The wheel motor of a tracked chassis hangs on an upright plate behind the frame, and the track's pull bends that plate sideways. A stiffener is needed in the corner between this plate and the rear crossbeam. Measure back from the beam's rear face and inboard from the upright plate, in mm; heights from the motor's axis.

- The upright face is made of two plates that meet in a butt weld at 72 back. Around this weld its lower edge lies at −75.
- The motor's flange begins at 180 back.
- The motor's port block reaches down to −52; hoses run forward from it to the beam and need free room below the ports.
- The beam's rear face is flat from −108 to −2.
- A weld seam fills the corner between beam and plate.
- Share of the bending: 460 Nm about the vertical.
- 1,000 a year, left and right; painted frame, mud.

Bending about the vertical calls for a plate lying flat, because its full width then works. It is cut by laser from 8 mm S355, tumbled, and painted after welding.

It runs 175 mm back along the upright face, so it bridges the butt weld at 72 mm and ends 5 mm short of the motor's flange. Along the beam it is 88 mm wide and tapers to 22 mm at the rear, where there is less to carry into the beam. At the butt weld it is still 61 mm wide, less 10 for a notch: 460,000 / (8 × 51² / 6) = 133 MPa. Even doubled at the notch's round, that stays below the 355 MPa at which S355 yields.

The inner corner is cropped by 8 mm to pass the seam between beam and plate. At the butt weld the long edge has a half-round notch of 10 mm radius. A straight edge would ride on the bead, some 12 mm wide and 2 mm high, and stand 2 mm off the upright face; the notch leaves about 4 mm on each side of the bead, which needs no grinding. Being flat and symmetrical through its thickness, the same piece turned over fits the other side. Lying low on the beam's web, from −75 to −67 and flush with the upright face's lower edge, it stays 15 mm below the port block and leaves the room under the ports to the hoses.

The part in CadQuery (millimetres):

```python
"""Motor gusset. X points back and Y inboard from the corner; Z = 0 is the underside on the left, 75 below the motor's axis."""

import cadquery as cq

GUSSET_T = 8
BRACE_L, BRACE_W, BRACE_NOSE = 175, 88, 22
BUTT_X, NOTCH_R = 72, 10  # the notch passes the bead of the upright face's butt weld

points = [(8, 0), (BRACE_L, 0), (BRACE_L, BRACE_NOSE), (0, BRACE_W), (0, 8)]

notch = cq.Workplane("XY").center(BUTT_X, 0).circle(NOTCH_R).extrude(GUSSET_T)

result = cq.Workplane("XY").polyline(points).close().extrude(GUSSET_T).cut(notch)
```
